Wanted: a cover for a crawler's electronics box that also catches the camera head when something knocks it back.

- The box is 69 x 75 outside with 7 mm corner radii and 2 mm walls. Corner posts carry M2.5 threads at ±29.8, ±32 from its centre.
- The front wall has a notch for leads, 9 mm to each side of the middle. The leads hang before it and must not be pinched.
- The head tilts about a level axis 16 mm ahead of the box's front and 4 mm below its top edge. Its flat back lies 7.5 mm behind that axis, and is 33 mm wide. A channel down the middle of the back, 4 mm wide and 0.5 mm deep, guides the lamp's leads past the lid.
- Normal travel ends with the camera 35° up. A knock of 0.5 N·m must be stopped at 38°.
- Damp air and drips from above.
- 100 a year.

The box needs only a plate, so the lid is 2 mm of PETG, printed face down on a textured bed that gives the top its finish. A lip 1.4 deep, with 0.2 mm play, centres it inside the walls and posts. Four 2.8 mm holes pass the screws, and the outer edge is chamfered 0.5.

The stop is a lug on the front edge, reaching 2.6 mm ahead of the box. The upper half of its face slopes at 38°, so the head lands flat on it. The contact force has a lever of about 13 mm about the tilt axis, so 0.5 N·m gives about 39 N. The lug is 5 mm wide and printed in one with the plate, its layers running out from the plate into it.

It stands 12 mm off the middle, just beside the notch. There it meets the head's back and holds it away from the leads.

The model, in OpenSCAD:

```openscad
// Lid. z = 0 is its underside, the front is toward -y, and the box's centre is at y = 15.5.
// TILT_Z and TOP_Z, on which the box stands, are heights above the floor.

$fn = 96;
eps = 0.01;

AXLE_Z = 55;  // wheel axles
DROP = 3;  // the motors lie this far under the middle of their housing
MID_Z = AXLE_Z + DROP;  // middle of the housings, and the roll axis
// camera axis
TILT_Y = -38;
TILT_Z = 105.5;
TILT_UP = 35;
TILT_STOP = TILT_UP + 3;  // a head that is knocked back lands here, on the lid's lug
HEIGHT = 50;
PLAY = 0.2;
TOP_Z = MID_Z + HEIGHT / 2;
BOX_W = 69;
BOX_L = 75;
BOX_H = 26.5;
BOX_R = 7;
BOX_Y = 15.5;
BOX_WALL = 2;
LID_T = 2;
LID_SCREWS = [for (sx = [-1, 1], sy = [-1, 1]) [sx * 29.8, BOX_Y + sy * 32]];
BOX_FRONT = BOX_Y - BOX_L / 2;
// the head's stop on the lid's front edge, beside the notch
TILT_LUG_X = 12;
TILT_LUG_W = 5;
BACK_T = 7.5;
EDGE = 0.5;
LIP_H = 1.4;
LIP_T = 1.3;

// Where the head's back lies when it is on its stop, z above the lid's underside.
function stop_y(z) =
    TILT_Y + (BACK_T + (TOP_Z + BOX_H + z - TILT_Z) * sin(TILT_STOP)) / cos(TILT_STOP);

module rounded_square(size, r) {
    offset(r = r)
        square(size - 2 * r, center = true);
}

// The inside of the box, between its four corner posts.
module box_room(play = 0) {
    difference() {
        translate([0, BOX_Y])
            square([BOX_W - 2 * (BOX_WALL + play), BOX_L - 2 * (BOX_WALL + play)], center = true);
        for (p = LID_SCREWS)
            translate([p.x + 4 * sign(p.x), p.y + 4 * sign(p.y - BOX_Y)])
                rounded_square(15.6 + 2 * play, 3.8 + play);
    }
}

module plate() {
    difference() {
        hull()
            for (sx = [-1, 1], sy = [-1, 1])
                translate([sx * (BOX_W / 2 - BOX_R), BOX_Y + sy * (BOX_L / 2 - BOX_R), 0]) {
                    cylinder(r = BOX_R, h = LID_T - EDGE);
                    cylinder(r = BOX_R - EDGE, h = LID_T);
                }
        for (p = LID_SCREWS)
            translate([p.x, p.y, -eps])
                cylinder(r = 1.4, h = LID_T + 2 * eps);
    }
}

// the head lands flat on this lug and leaves the leads in its channel 2.2 of room
module tilt_lug() {
    half = LID_T / 2;
    root = BOX_FRONT + BOX_WALL;
    translate([TILT_LUG_X, 0, 0])
        rotate([90, 0, 90])
            linear_extrude(TILT_LUG_W, center = true)
                polygon([
                    [stop_y(half), 0],
                    [root, 0],
                    [root, LID_T],
                    [stop_y(LID_T), LID_T],
                    [stop_y(half), half]
                ]);
}

// locating lip
module lip() {
    translate([0, 0, -LIP_H])
        linear_extrude(LIP_H + eps)
            difference() {
                box_room(PLAY);
                box_room(PLAY + LIP_T);
            }
}

union() {
    plate();
    tilt_lug();
    lip();
}
```
